- Brings four tether cores through the wall of a dry electronics hull, 150 m down (1.5 MPa). 80 a year.
- Datum: the floor of a 2 mm deep recess in the hull's aluminium cap; inwards is negative.
- Port: 10.5 across, 13 long, with a 60 degree lead-in to 11.6. It is pushed in. A plate over the recess has a notch 9.4 wide, open on one side, and keeps it there.
- Tether: 4 across. Two cores carry 180 V DC and 1 A, two carry signals; all are insulated with PTFE. It brings no pull.
- Each core is soldered to a bought solid pin: barrel 1.7 across and 5 long, then a 1.02 shank 8 long.
- If the jacket is cut somewhere, water creeping along the cores must not reach the hull.

With 180 V beside a metal cap in sea water, the simplest insulation is a plug that is all insulator. PET takes up little water and turns cleanly. The pin holes are drilled in a jig.

The body is 10.44 across, with a groove for a 1.5 mm O-ring. Its flange, 12.5 across, carries the sea's 1.5 x π/4 x 10.5² = 130 N at about 8 MPa. The head is 9 across and passes the plate.

A potting cup, 6 across and 13 deep, takes the tether. The jacket ends 9 down, which leaves 4 for the cores to spread. Below, each pin's barrel sits in its own 1.8 well on a circle of radius 2, with 1 of solid plastic between neighbours. The port's wall is 2.3 away; at the O-ring's groove, 1.2 of that is plastic.

The shank continues through a 1.1 hole. Because the pin is solid, water that follows a core's strands ends there, and pressure only seats the pin harder on its shoulder. The shoulder itself does not seal: each pin is set in epoxy, which fills its well and the 0.04 gap round the shank. Polyurethane then fills the cup. The PET is flame-treated and the cores' PTFE etched beforehand, so that the resins bond.

The model, in FreeCAD:

```python
"""Tether plug."""

from math import cos, radians, sin

import FreeCAD as App
import Part
from FreeCAD import Vector

SLIP = 0.1  # play of a pin's barrel in its well
POT_HEAD = 10
PUSH_PORT = 10.5
PUSH_L = 12.5
PUSH_FLANGE_D = 12.5
PUSH_FLANGE = 2
PUSH_HEAD_D = 9
PUSH_GROOVE = (8.2, -6, 2)
PUSH_PLUG = [(PUSH_PORT - 1, -PUSH_L), (PUSH_PORT - 0.06, 0.8 - PUSH_L), (PUSH_PORT - 0.06, 0), (PUSH_FLANGE_D, 0), (PUSH_FLANGE_D, PUSH_FLANGE - 0.2),
             (PUSH_HEAD_D, PUSH_FLANGE - 0.2), (PUSH_HEAD_D, POT_HEAD - 0.4), (PUSH_HEAD_D - 0.8, POT_HEAD)]
TETHER_POT_D, TETHER_POT_DEPTH, CONTACT_R, CONTACT_ANGLES = 6, 13, 2, (0, 180, 90, 270)  # power pair, then signal pair
CONTACT_HOLE = 1.1
BARREL_D = 1.7
BARREL_L = 5
CONTACT_SEAT = POT_HEAD - TETHER_POT_DEPTH - BARREL_L


def polar(r, angle):
    return r * cos(radians(angle)), r * sin(radians(angle))


def half_section(outline):
    """The face between the z axis and an outline of (diameter, z)."""
    corners = [(0, outline[0][1]), *outline, (0, outline[-1][1]), (0, outline[0][1])]
    return Part.Face(Part.makePolygon([Vector(d / 2, 0, z) for d, z in corners]))


def turn(outline):
    return half_section(outline).revolve(Vector(0, 0, 0), Vector(0, 0, 1), 360)


def groove(shape, root_d, z, width):
    """An outside groove from z upward."""
    ring = Part.makeCylinder(root_d / 2 + 4, width, Vector(0, 0, z))
    ring = ring.cut(Part.makeCylinder(root_d / 2, width, Vector(0, 0, z)))
    return shape.cut(ring)


def drill(shape, at, along, d, depth):
    """A hole from a point."""
    return shape.cut(Part.makeCylinder(d / 2, depth, Vector(*at), Vector(*along)))


CONTACT_HOLES = [hole for a in CONTACT_ANGLES for hole in (((*polar(CONTACT_R, a), CONTACT_SEAT + BARREL_L), (0, 0, -1), BARREL_D + SLIP, BARREL_L),
                                                           ((*polar(CONTACT_R, a), -PUSH_L), (0, 0, 1), CONTACT_HOLE, PUSH_L + CONTACT_SEAT))]

part = turn(PUSH_PLUG)
part = groove(part, *PUSH_GROOVE)
part = drill(part, (0, 0, POT_HEAD), (0, 0, -1), TETHER_POT_D, TETHER_POT_DEPTH)
for hole in CONTACT_HOLES:
    part = drill(part, *hole)

result = part
Part.show(result)
```
